A steered front wheel of a small inspection car needs an axle that takes its drive through the steering pivot at up to 25° of lock. Distances run outward from the pivot's axis. A drive cup, 11 mm outside and 8 mm inside, opens at 2.2 mm with its floor at −4.2 mm; two slots, 3 mm wide and 6 mm deep, pass it 0.3 N m. An acetal bush with an 8 mm bore carries the axle from 6.4 to 23.7 mm. The wheel's middle is at 21.5 mm, and its hexagonal socket, 7.2 mm across flats, reaches from 24 to 32 mm, with a 2.9 mm hole in its floor for a 2.6 mm tapping screw, which reaches 5.5 mm into the axle. The tyre may be struck with 40 N from the side, 38 mm off the axis. Ten a year work in water and mud.

The cup should only drive, so the inner end is a 7 mm ball centred on the pivot, with 0.5 mm of room all round. A 2 mm grooved cross pin, pressed through it, engages the slots. It measures 2.15 mm over its grooves, so it still grips when the nylon is soaked and its 1.95 mm hole has grown to 2.01 mm; a plain pin would come loose.

Behind the ball the neck is 4.6 mm thick, which clears the cup's lip by 0.5 mm at full lock. It runs into ball and flange with 1 mm radii. The 12 mm flange stops the axle from leaving the bush outward.

I turn it from PA6, which is tough under blows and not the same plastic as the bush. Nylon swells in water: soaked through, PA6 grows by up to 3%. A 7.85 mm journal would gain 0.24 mm and jam, 0.09 mm too thick for the 8 mm bore. So the journal is 7.65 mm, which grows to 7.88 mm and keeps 0.12 mm of play. Dry, it has 0.35 mm. That lets the tyre's tread lean 0.8 mm to either side, and the neck shift by 0.24 mm, about half its gap at the cup's lip. The hexagon's corners, cut to the same 7.65 mm, still can't turn in the 7.2 mm socket.

The outer end is a hexagon 7 mm across flats with a 2.1 mm pilot, 9 mm deep, for the wheel's screw. A side blow gives 1,520 N mm at its root, about 43 MPa. That is close to the limit of wet nylon, so this section needs testing.

The part in FreeCAD (millimetres):

```python
"""Stub axle."""

import math
import FreeCAD as App
import Part
from FreeCAD import Vector

TRACK = {"rear": 151, "front": 146}
HEX_AF, HEX_FROM, HEX_TO, JOURNAL_D = 7, 2.5, 10.5, 8  # wheel hexagon, outboard of the middle of the wheel
SCREW_PILOT = 2.1
END_FLOAT = 0.2
LEAD_IN = 0.3
HEX_L = HEX_TO - HEX_FROM + END_FLOAT
HEX_EDGE = 0.8
KINGPIN_X = 51.5
SCRUB = TRACK["front"] / 2 - KINGPIN_X
STUB_L = SCRUB + HEX_TO
CUP_D = 11
STUB_BALL_D, STUB_NECK_D, STUB_COVE, STUB_FLANGE_D, STUB_FLANGE, STUB_PILOT_L = 7, 4.6, 1, 12, (5, 6.2), 9
STUB_D = JOURNAL_D - 0.35  # for the nylon to swell: soaked through, it grows by up to 3%
CROSS_BORE = 1.95


def polar(at, radius, angle):
    return at[0] + radius * math.cos(math.radians(angle)), at[1] + radius * math.sin(math.radians(angle))


def polyline(*points):
    """The edges through points of (radius, height)."""
    return Part.makePolygon([Vector(x, 0, z) for x, z in points]).Edges


def arc(*points):
    """An arc through three points of (radius, height)."""
    return Part.Arc(*[Vector(x, 0, z) for x, z in points]).toShape()


def turned(edges):
    """A closed profile, revolved about the z axis."""
    return Part.Face(Part.Wire(edges)).revolve(Vector(0, 0, 0), Vector(0, 0, 1), 360)


def wheel_hexagon(end):
    """The flats on the end of a journal."""
    corner_r = HEX_AF / 2 / math.cos(math.radians(30))
    corners = [Vector(*polar((0, 0), corner_r, 60 * i), end - HEX_L) for i in range(6)]
    hexagon = Part.Face(Part.makePolygon(corners + corners[:1])).extrude(Vector(0, 0, HEX_L))
    return Part.makeCylinder(JOURNAL_D, HEX_L, Vector(0, 0, end - HEX_L)).cut(hexagon)


def drilled(start, depth, d, way=1, mouth=LEAD_IN):
    """A blind hole along z with a lead-in; it ends in the drill's point."""
    end = start + way * depth
    return turned(polyline((0, start), (d / 2 + mouth, start), (d / 2, start + way * mouth), (d / 2, end),
                           (0, end + way * 0.3 * d), (0, start)))


STUB_WAIST = (STUB_NECK_D / 2, math.sqrt((STUB_BALL_D / 2 + STUB_COVE) ** 2 - (STUB_NECK_D / 2 + STUB_COVE) ** 2))
BLEND_ANGLE = math.degrees(math.atan2(STUB_WAIST[1], STUB_WAIST[0] + STUB_COVE))
STUB_BLEND = polar((0, 0), STUB_BALL_D / 2, BLEND_ANGLE)

ball_r, neck, flange, r = STUB_BALL_D / 2, STUB_NECK_D / 2, STUB_FLANGE_D / 2, STUB_D / 2
ball_cove = (neck + STUB_COVE, STUB_WAIST[1])
flange_cove = (neck + STUB_COVE, STUB_FLANGE[0] - STUB_COVE)

profile = [
    arc((0, -ball_r), (ball_r, 0), STUB_BLEND),
    arc(STUB_BLEND, polar(ball_cove, STUB_COVE, 180 + BLEND_ANGLE / 2), STUB_WAIST),
    *polyline(STUB_WAIST, (neck, STUB_FLANGE[0] - STUB_COVE)),
    arc((neck, STUB_FLANGE[0] - STUB_COVE), polar(flange_cove, STUB_COVE, 135), (neck + STUB_COVE, STUB_FLANGE[0])),
    *polyline((neck + STUB_COVE, STUB_FLANGE[0]), (flange, STUB_FLANGE[0]), (flange, STUB_FLANGE[1]), (r, STUB_FLANGE[1]),
              (r, STUB_L - HEX_EDGE), (r - HEX_EDGE, STUB_L), (0, STUB_L), (0, -ball_r)),
]
stub = turned(profile)
stub = stub.cut(wheel_hexagon(STUB_L))
stub = stub.cut(drilled(STUB_L, STUB_PILOT_L, SCREW_PILOT, -1))
stub = stub.cut(Part.makeCylinder(CROSS_BORE / 2, 2 * CUP_D, Vector(0, -CUP_D, 0), Vector(0, 1, 0)))

result = stub.removeSplitter()
Part.show(result)
```
